The top of a helicopter's rotor hub is a flat of 24 × 27 mm with an M3 thread 5 mm deep on the mast's axis. Give the operator a smooth place there to press a palm on while he steadies the stopped rotor and folds its blades. It turns at 1,300 rpm in flight, so it must be balanced and stay within the flat, and it adds to the machine's height. Make 200 a year for use in wet, dusty fields.

Anything on top of a rotor should be round, low and light. A plain disc, 18 mm across and 2 mm thick, is balanced by its shape and leaves 3 mm of the hub's flat on its narrow sides.

A 0.8 mm chamfer takes the sharp edge off the top for the hand. The centre hole is 3.4 mm for an M3 screw. In a plain hole, even a low button head stands 1.65 mm proud just where the palm presses, and the place isn't smooth. So the hole has a 90° countersink, 6.8 mm wide and 1.7 mm deep, in which a countersunk M3 × 6 screw lies flush. Its length counts the head, so 4 mm enters the hub's 5 mm thread below the 2 mm disc, and the screw clamps the disc before it bottoms.

The palm's push goes straight into the hub, so strength decides nothing. 6061 aluminium is light and, once anodised, stands the field. The disc is turned, drilled, countersunk and parted off from bar, which keeps hole and rim concentric.

The model, in CadQuery:

```python
"""Head button."""

import cadquery as cq

CLEAR = {3: 3.4, 4: 4.5, 5: 5.5, 6: 6.6}

button = (
    cq.Workplane("XY")
    .circle(9)
    .extrude(2)
    .faces(">Z")
    .edges()
    .chamfer(0.8)
    .faces(">Z")
    .workplane(origin=(0, 0, 2))
    .cskHole(CLEAR[3], 2 * CLEAR[3], 90)  # the countersink for a flush M3 screw
)

result = button
```
